Paper sticks, 230 mm long, drop down a chute behind a vending machine's front, and this piece carries the chute with its drives. From the outlet's centre on the ceiling (x right, y back, z up), the chute's rear face is at y = 4. Two 42 mm steppers (pilot 22, M3 at 31 mm) sit behind it at x, z = (15, 44) and (-16, 100), with a roller pivot of 6 mm at (-15, 44). M3 screws hold guides at (14, 85), (14, 305), (-80, 140.5) and (-179.5, 224), a sensor at (-24, 21), a brace at (-73, 305) and (-57, 305), and a 4 kg hopper at (-200, 337) and (-30, 337). The ceiling has M5 threads at x = ±35, y = 88, and two nuts, 8.7 mm across and 2 mm high, stand on it at x = ±17, y = 0; the chute must be set over the outlet, and 300 are made a year.

All the drives refer to one flat face, so one plate carries them: 3 mm stainless 304, laser cut and bent once. The upright is 353 mm high, with an arm to the left for the hopper, and is cut away below that arm. The 102 mm wide foot runs back to the ceiling's threads.

Slots in the foot give 6 mm of travel from front to back, to bring the chute over the outlet. About 4.8 mm of it can be used: 3 mm back from the middle, but only 1.8 mm forward, where the outside of the bend meets the two nuts on the ceiling. The rollers and the lever turn close in front of the plate, so the motors' screws are countersunk flush. The other M3 holes are tapped straight into the sheet, which holds six turns and saves nuts behind.

Hopper and motors weigh about 50 N. Even without the brace, and with all of it hanging 85 mm in front of the plate, 50 N x 85 mm over 157 mm³ gives only 27 MPa at the bend. Stainless is chosen for sugar dust and damp.

The part in CadQuery (millimetres):

```python
"""Feeder plate."""

import math
import cadquery as cq

BRACKET_T = 3.04
CLEAR = {3: 3.4, 4: 4.5, 5: 5.5, 6: 6.6, 8: 9}
PIN_THREAD = 6
NEMA17_PITCH, NEMA17_PILOT = 31, 22
SINK_D = 6.72
STICK_L = 230
CHUTE = 8
CHUTE_Z = (62, 322)
RAIL_W = 20
ROLLER_X = 15
ROLLER_Z = 44
TIPPER_R = 12
TIPPER_L = 220
TIPPER_SWING = 50
REST_START = 60
TIPPER_AT = (-CHUTE / 2 - TIPPER_R, 100)
DRUM_Z = 375
HOPPER_X = (-4.5 - STICK_L, -1.5)
TONGUE_TOP = -22
GUIDE_SCREWS, FEEDER_FEET, HOPPER_SCREWS = [(14, 85), (14, 305)], [(-35, 88), (35, 88)], [(x, DRUM_Z - 38) for x in (-200, -30)]
STAY_FOOT, STAY_Z, FEEDER_SETTING = (-65, 222), 305, 6  # slots in the feet bring the chute over the outlet
STICK_SENSOR_AT = (-24, 21)


def grid(pitch, at=(0, 0)):
    return [(at[0] + i * pitch / 2, at[1] + j * pitch / 2) for i in (-1, 1) for j in (-1, 1)]


def polar(r, angle, at=(0, 0)):
    return at[0] + r * math.cos(math.radians(angle)), at[1] + r * math.sin(math.radians(angle))


def about(middle, size):
    return middle - size / 2, middle + size / 2


FEEDER_FACES = CHUTE / 2, CHUTE / 2 + BRACKET_T
STAY_SCREWS = [(x, STAY_Z) for x in about(STAY_FOOT[0], 16)]


def under_tipper(distance, below):
    """A place along the tipper as it lies back."""
    return polar(below, TIPPER_SWING + 180, polar(distance, TIPPER_SWING + 90, TIPPER_AT))


REST_SCREWS = [under_tipper(distance, RAIL_W / 2) for distance in (REST_START + 15, TIPPER_L - 15)]
CHUTE_SCREWS = GUIDE_SCREWS + REST_SCREWS


def chute_outline(bottom, half):
    """The chute's rear wall; a tongue rises between the hopper's ends to the hopper's drum."""
    top, left, right = DRUM_Z + TONGUE_TOP, HOPPER_X[0] + 1.5, HOPPER_X[1] - 1.5
    return [
        (-half - 6, bottom),
        (half, bottom),
        (half, CHUTE_Z[1]),
        (right, CHUTE_Z[1]),
        (right, top),
        (left, top),
        (left, under_tipper(TIPPER_L, RAIL_W)[1]),
        (-half - 6, TIPPER_AT[1] - 25),
    ]


wall = (
    cq.Workplane("XZ", origin=(0, FEEDER_FACES[1], 0))
    .polyline(chute_outline(12, 48))
    .close()
    .extrude(BRACKET_T)
)

# the bent foot, with an inside radius of 4
front, back = FEEDER_FACES
bend = 4 + BRACKET_T
foot_end = FEEDER_FEET[0][1] + 12
foot = (
    cq.Workplane("YZ", origin=(-54, 0, 0))
    .moveTo(front, 12)
    .lineTo(front, bend)
    .tangentArcPoint((front + bend, 0), relative=False)
    .lineTo(foot_end, 0)
    .lineTo(foot_end, BRACKET_T)
    .lineTo(front + bend, BRACKET_T)
    .tangentArcPoint((back, bend), relative=False)
    .lineTo(back, 12)
    .close()
    .extrude(102)
)

motors = [(ROLLER_X, ROLLER_Z), TIPPER_AT]

result = (
    wall.union(foot)
    .copyWorkplane(cq.Workplane("XZ", origin=(0, front, 0)))
    .pushPoints(motors)
    .hole(NEMA17_PILOT + 0.3)
    # ISO 10642 M3 screws
    .pushPoints([p for at in motors for p in grid(NEMA17_PITCH, at)])
    .cskHole(CLEAR[3], SINK_D, 90)
    .pushPoints([(-ROLLER_X, ROLLER_Z)])
    .hole(PIN_THREAD)
    .pushPoints([*CHUTE_SCREWS, *HOPPER_SCREWS, *STAY_SCREWS, STICK_SENSOR_AT])
    .hole(3)
    # setting slots along y
    .copyWorkplane(cq.Workplane("XY"))
    .pushPoints(FEEDER_FEET)
    .slot2D(FEEDER_SETTING + CLEAR[5], CLEAR[5], 90)
    .cutBlind(BRACKET_T)
)
```
